- Last gear of a robot wrist: it turns the tool flange, 1.55 times slower than its pinion.
- Datum: the point where both axes cross at right angles; sizes run forward to the flange.
- Pinion: 20 straight bevel teeth, module 1.5, face 9.5 mm. It ends 14.7 mm from this gear's axis.
- Housing bore: 44 mm from −16 to 7, 49 mm from 7 to 54.
- Bearings: needle 15 × 21 × 12 at −28 to −16; crossed roller 30 × 55 × 10 at 54 to 64, with a 0.5 mm shim behind it that sets the mesh.
- Flange: fits over the 30 mm journal, its web at 69.3 mm; three M5 screws on a 14 mm circle, a 4 mm dowel 9.5 mm off centre. It clamps the bearing's inner ring.
- 18 N m steady, 35 N m at peak; oil.
- 3,000 a year.

A ratio of 1.55 to 20 teeth gives 31. The tips reach 47.5 mm across, and the 49 mm bore leaves 0.7 mm all round, so a coarser tooth wouldn't fit.

At peak the teeth take 35 N m / 19.3 mm = 1.8 kN. If the front bearing alone held the gear, they would overhang it by 47 mm. A tail therefore runs back past the pinion into the needle bearing, and the teeth lie between two supports 81 mm apart. Its neck is 17 mm across and passes the pinion's end by more than 5 mm.

Gear, tail and front journal are turned in one piece from 16MnCr5, and the straight teeth are milled. The tail must be hard, because the needles run on it directly. Both journals are ground and the flanks lapped; the threaded end stays soft.

The 30 mm journal ends at 69 mm, 0.3 mm short of the flange's web. The three screws thus clamp the bearing ring and not the shaft's end.

CAD program (build123d, mm):

```python
"""Output gear."""

import math
from typing import NamedTuple
from build123d import *

X = (1, 0, 0)
Y = (0, 1, 0)
Z = (0, 0, 1)


def on(point, out, spin=0):
    """A frame on a face: z points out of it."""
    return Plane(point, x_dir=Y if out[0] else Z if out[1] else X, z_dir=out).location * Rot(0, 0, spin)


def polar(radius, angle, centre=(0, 0)):
    return centre[0] + radius * math.cos(math.radians(angle)), centre[1] + radius * math.sin(math.radians(angle))


def evenly(count, first=0):
    return [first + 360 * k / count for k in range(count)]


def ring(centre, out, radius, angles):
    return [tuple((on(centre, out) * Pos(*polar(radius, a))).position) for a in angles]


class Holes(NamedTuple):
    at: list  # mouths
    out: tuple  # normal of the face that they enter
    d: float  # major diameter if tapped
    depth: float
    kind: str = "drilled"  # tapped, fine (pitch 1), reamed


class Seat(NamedTuple):
    at: list
    out: tuple
    steps: list  # (diameter, depth), widest first
    groove: tuple = ()  # for a circlip: diameter, depth of its lower flank, width
    pressed: tuple = ()  # numbers of the inner steps that take a ring, and so have a lead-in


class Spur(NamedTuple):
    module: float
    teeth: int
    start: float
    end: float
    shift: float = 0
    backlash: float = 0.025  # off each tooth: a mesh stays free with its centres 0.07 too close

    @property
    def tip(self):
        return self.module * (self.teeth + 2 + 2 * self.shift)


class Bevel(NamedTuple):
    """The cone's apex is the origin, the teeth lie toward +z."""
    module: float
    teeth: int
    mate: int
    face: float
    backlash: float = 0.005  # off each tooth, as the shims set it


FLANGE_X = 85
LEAD_IN = 0.5
SNUG = 0.01
PITCH = {3: 0.5, 4: 0.7, 5: 0.8, 6: 1, 8: 1.25, 10: 1.5, 12: 1.75, 16: 2}
BEARING = {"6000": (10, 26, 8), "6001": (12, 28, 8), "6002": (15, 32, 9), "6201": (12, 32, 10), "6300": (10, 35, 11), "6805": (25, 37, 7),
           "61814": (70, 90, 10), "71916": (80, 110, 16), "71917": (85, 120, 18), "tilt": (40, 65, 10), "flange": (30, 55, 10),
           "NK1816": (18, 26, 16), "NK1516": (15, 23, 16), "HK1516": (15, 21, 16), "HK1512": (15, 21, 12)}
SHIMS = {12: (18, 0.5), 15: (21, 0.5), 30: (37, 0.5), 40: (47, 1)}  # bore: outside, nominal thickness; one behind each bevel gear sets its depth of mesh
PRESSURE_ANGLE = 20
BEVEL_SHIFT, BEVEL_ADDENDUM, BEVEL_DEDENDUM = 0.25, 0.88, 1.02
TILT_NOSE = 76
TAIL_X, TAIL_NECK, TAIL_FLOAT = -16, 17, 0.5
OUTPUT_GEAR = Bevel(1.5, 31, 20, 9.5)
FLANGE_SINKS = Seat(ring((0, 0, FLANGE_X - 6), Z, 7, evenly(3)), Z, [(10, 5)])
OUTPUT_END = 69
OUTPUT_TAPS = Holes([(x, y, OUTPUT_END) for x, y, _ in FLANGE_SINKS.at], Z, 5, 13, "tapped")
OUTPUT_DOWEL = Holes(ring((0, 0, OUTPUT_END), Z, 9.5, [60]), Z, 4, 5, "reamed")


def outline(corners):
    """A flat face from corners (x, y) or (x, y, radius)."""
    points, runs = [Vector(c[0], c[1]) for c in corners], []
    for k, (corner, p) in enumerate(zip(corners, points)):
        if len(corner) < 3:
            runs.append([p])
            continue
        a, b = (points[k - 1] - p).normalized(), (points[(k + 1) % len(points)] - p).normalized()
        half, r = math.acos(a.dot(b)) / 2, corner[2]
        runs.append([p + a * (r / math.tan(half)), p + (a + b).normalized() * (r / math.sin(half) - r), p + b * (r / math.tan(half))])
    edges = []
    for run, after in zip(runs, runs[1:] + runs[:1]):
        edges += [Edge.make_three_point_arc(*run)] if len(run) > 1 else []
        edges.append(Edge.make_line(run[-1], after[0]))
    face = Face(Wire(edges))
    return face if face.normal_at().Z > 0 else -face


def at_z(z):
    return Plane.XY.offset(z)


def turned(profile):
    """A body of revolution about z from corners (radius, z)."""
    return Solid.revolve(Plane.XZ * outline(profile), 360, Axis.Z)


def rod(d, start, end):
    return Solid.make_cylinder(d / 2, end - start, at_z(start))


def steps(start, lengths):
    """Corners (radius, z) along steps of (diameter, end)."""
    ends = [start, *[end for _, end in lengths]]
    return [(d / 2, z) for (d, _), a, b in zip(lengths, ends, ends[1:]) for z in (a, b)]


def chamfered(profile, size=LEAD_IN):
    """An anticlockwise profile with a lead-in on every square outside corner."""
    result = []
    for k, p in enumerate(profile):
        a, b = Vector(*profile[k - 1]) - Vector(*p), Vector(*profile[(k + 1) % len(profile)]) - Vector(*p)
        cut = min(size, 0.4 * a.length, 0.4 * b.length)
        if p[0] and cut > 0.15 and abs(a.dot(b)) < 1e-6 and a.cross(b).Z < 0:
            result += [tuple(Vector(*p) + v.normalized() * cut)[:2] for v in (a, b)]
        else:
            result.append(p)
    return result


def pitch_of(holes):
    return {"tapped": PITCH.get(holes.d), "fine": 1}.get(holes.kind, 0)


def pilot_of(holes):
    """Diameter, depth and point length of the drill that comes first."""
    if holes.kind == "reamed":
        d, depth = round(holes.d, 1) - (0.25 if holes.d > 13 else 0.2), holes.depth + 1
    else:
        d, depth = round(holes.d - pitch_of(holes) + 0.001, 1), holes.depth + 3 * pitch_of(holes)
    return d, depth, 0 if d > 20 else 0.3 * d


def machine(*features):
    """Cuts seats and holes into the part that is being built."""
    tools = []
    for f in features:
        if isinstance(f, Seat):
            wall = [(r, -z) for r, z in steps(0, f.steps)]
            for k in reversed(f.pressed):
                (r, z), size = wall[2 * k], inner_lead_in(f, k)
                wall[2 * k:2 * k + 1] = [(r + size, z), (r, z - size)]
            r = wall[0][0]
            mouth = [(r + LEAD_IN, 1), (r + LEAD_IN, 0), (r, -LEAD_IN)] if has_lead_in(f) else [(r, 1)]
            tool = turned([(0, 1), *mouth, *wall[1:], (0, wall[-1][1])])
            if f.groove:
                tool += rod(f.groove[0], -f.groove[1], f.groove[2] - f.groove[1])
        else:
            d, depth, point = pilot_of(f)
            wall = [(f.d / 2, 0.5), (f.d / 2, -f.depth)] + ([(d / 2, -f.depth), (d / 2, -depth)] if depth > f.depth else [])
            tool = turned([(0, 0.5), *wall, (0, -depth - point)])
        tools += [on(p, f.out) * tool for p in f.at]
    add(tools, mode=Mode.SUBTRACT)


def has_lead_in(seat):
    return seat.steps[0][0] > 20 and (seat.steps[0][1] > 2 or 1 in seat.pressed)


def inner_lead_in(seat, k):
    return min(LEAD_IN, 0.4 * (seat.steps[k - 1][0] - seat.steps[k][0]))


def half_tooth(gear, radius):
    """Half the angle that an involute tooth takes at a radius, in degrees."""
    angle, pitch = math.radians(PRESSURE_ANGLE), gear.module * gear.teeth / 2
    there = math.acos(min(pitch * math.cos(angle) / radius, 1))
    thick = gear.module * (math.pi / 2 + 2 * gear.shift * math.tan(angle)) - gear.backlash
    return math.degrees(thick / (2 * pitch) + math.tan(angle) - angle - math.tan(there) + there)


def tooth_gap(gear, root, tip):
    """The gap between two teeth, centred on +x and open beyond the tips."""
    base = gear.module * gear.teeth / 2 * math.cos(math.radians(PRESSURE_ANGLE))
    low = base if base > root + 0.05 else root
    radii = [low + (tip + 0.15 - low) * share for share in (0, 0.1, 0.3, 0.62, 1)]
    flank = [polar(r, 180 / gear.teeth - half_tooth(gear, r)) for r in (root, *radii)]
    edges = []
    for side in (1, -1):
        points = [(x, side * y) for x, y in flank]
        edges += [Edge.make_line(*points[:2])] if low > root else []
        edges += [Edge.make_three_point_arc(*points[1:4]), Edge.make_three_point_arc(*points[3:]), Edge.make_line(points[-1], (tip + gear.module, 0))]
    return Face(Wire([*edges, Edge.make_line(flank[0], (flank[0][0], -flank[0][1]))]))


def cone_of(gear):
    """Pitch angle, cone distance, addendum and dedendum."""
    shift = math.copysign(BEVEL_SHIFT, gear.mate - gear.teeth)
    return math.atan2(gear.teeth, gear.mate), gear.module * math.hypot(gear.teeth, gear.mate) / 2, gear.module * (BEVEL_ADDENDUM + shift), gear.module * (BEVEL_DEDENDUM - shift)


def cone_point(gear, height, toe=False):
    """(radius, z) at a height over the pitch cone, at the teeth's heel or toe."""
    angle, distance, _, _ = cone_of(gear)
    share = 1 - gear.face / distance * toe
    return share * (distance * math.sin(angle) + height * math.cos(angle)), share * (distance * math.cos(angle) - height * math.sin(angle))


def bevel_gap(gear):
    """The tooth gap on the back cone, centred on +x."""
    angle, _, addendum, dedendum = cone_of(gear)
    unrolled = Spur(gear.module, gear.teeth / math.cos(angle), 0, 0, math.copysign(BEVEL_SHIFT, gear.mate - gear.teeth), gear.backlash)
    pitch = gear.module * unrolled.teeth / 2
    back = Plane((0, 0, cone_point(gear, -pitch)[1]), x_dir=(math.cos(angle), 0, -math.sin(angle)), z_dir=(math.sin(angle), 0, math.cos(angle)))
    return back * tooth_gap(unrolled, pitch - dedendum, pitch + addendum)


def cut_bevel(gear):
    """Cuts straight bevel teeth, the first one on +x."""
    distance, gap = cone_of(gear)[1], bevel_gap(gear).outer_wire()
    shares = (1 - (gear.face + gear.module) / distance, 1 + 0.5 / distance)
    cutter = Solid.make_loft([gap.scale(s, about=(0, 0, 0)) for s in shares], True)
    add([Rot(0, 0, a) * cutter for a in evenly(gear.teeth, 180 / gear.teeth)], mode=Mode.SUBTRACT)


def bevel_rim(gear):
    """Corners of the blank: foot and tip of the toe, tip and foot of the heel."""
    _, _, addendum, dedendum = cone_of(gear)
    toe = cone_point(gear, addendum, True)
    return [(toe[0], cone_point(gear, -dedendum - 1.2 * gear.module, True)[1]), toe, cone_point(gear, addendum), cone_point(gear, -dedendum - 0.3)]


def output_gear_profile():
    rim, journal = bevel_rim(OUTPUT_GEAR), BEARING["flange"][0]
    shank = steps(rim[-1][1], [(2 * rim[-1][0], 22), (37, TILT_NOSE - 22 - SHIMS[journal][1]), (journal + SNUG, OUTPUT_END)])
    race, _, needles = BEARING["HK1512"]
    tail = steps(TAIL_X - needles + TAIL_FLOAT, [(race, TAIL_X + 2 * TAIL_FLOAT), (TAIL_NECK, rim[0][1])])
    return chamfered([(0, tail[0][1]), *tail, *rim[:-1], *shank, (0, OUTPUT_END)])


with BuildPart() as gear:
    add(turned(output_gear_profile()))
    machine(OUTPUT_TAPS, OUTPUT_DOWEL)
    cut_bevel(OUTPUT_GEAR)

result = gear.part
```
